The front bearing of a servo motor sits in a hub and must not creep backwards. Design the part that holds it from behind.

Datum is the rear face of the bearing's outer ring, which is 52 in diameter and stands 0.15 proud of the hub, itself 62 across. The inner ring, 33.6 across, and the shaft behind it, 31 thick, both turn. Two M5 screws come through the hub from the front, 66 mm apart on a line through the axis, and their ends reach 7 mm past the datum. Nobody can get a tool or a nut behind the part at assembly: it already hangs on the shaft when the bearing goes on.

Coil ends surround it with an 84 mm opening, and there is 15 mm of depth. Shaft thrust is 98 N. Quantity: 3,000 a year.

With no access from behind, the part has to carry the threads itself. I use 6.35 mm S235 plate, which gives the M5 screws 1.27 diameters of thread without nuts or inserts.

The outline is flat, so the laser cuts it with no tooling to pay for at 3,000 a year. The two holes are then drilled and tapped in a jig, and the plate is tumbled and zinc-plated.

The 44 mm bore lets the plate press on the outer ring only and stays 5.2 mm clear of the turning inner ring. The ring is 62 across, like the hub. Two ears, 10 mm wide, carry the screws and end at radius 38, inside the 42 that the coils leave; 2.5 mm fillets ease their roots. Because the bearing stands 0.15 proud, the plate meets it before the hub and clamps it without play.

The model, in CadQuery:

```python
"""Retainer plate."""

import math
import cadquery as cq

RETAINER_SCREW_R = 33
FRONT_HUB_D = 62
SHOULDER_BORE = 44  # bears on the outer ring alone
RETAINER_T = 6.35
RETAINER_EAR_D = 10


def polar(radius, angle):
    return radius * math.cos(math.radians(angle)), radius * math.sin(math.radians(angle))


def ring_of(count, radius, angle=0):
    return [polar(radius, angle + k * 360 / count) for k in range(count)]


RETAINER_SCREWS = ring_of(2, RETAINER_SCREW_R)

ears = (
    cq.Workplane("XY")
    .slot2D(2 * RETAINER_SCREW_R + RETAINER_EAR_D, RETAINER_EAR_D)
    .extrude(RETAINER_T)
)

plate = (
    cq.Workplane("XY")
    .circle(FRONT_HUB_D / 2)
    .extrude(RETAINER_T)
    .union(ears)
    .edges("|Z")
    .filter(lambda e: abs(e.Center().x) < FRONT_HUB_D / 2)
    .fillet(2.5)
)

plate = (
    plate.faces(">Z")
    .workplane(origin=(0, 0, 0))
    .hole(SHOULDER_BORE)
    .faces(">Z")
    .workplane(origin=(0, 0, 0))
    .pushPoints(RETAINER_SCREWS)
    .hole(5)
)

result = plate
```
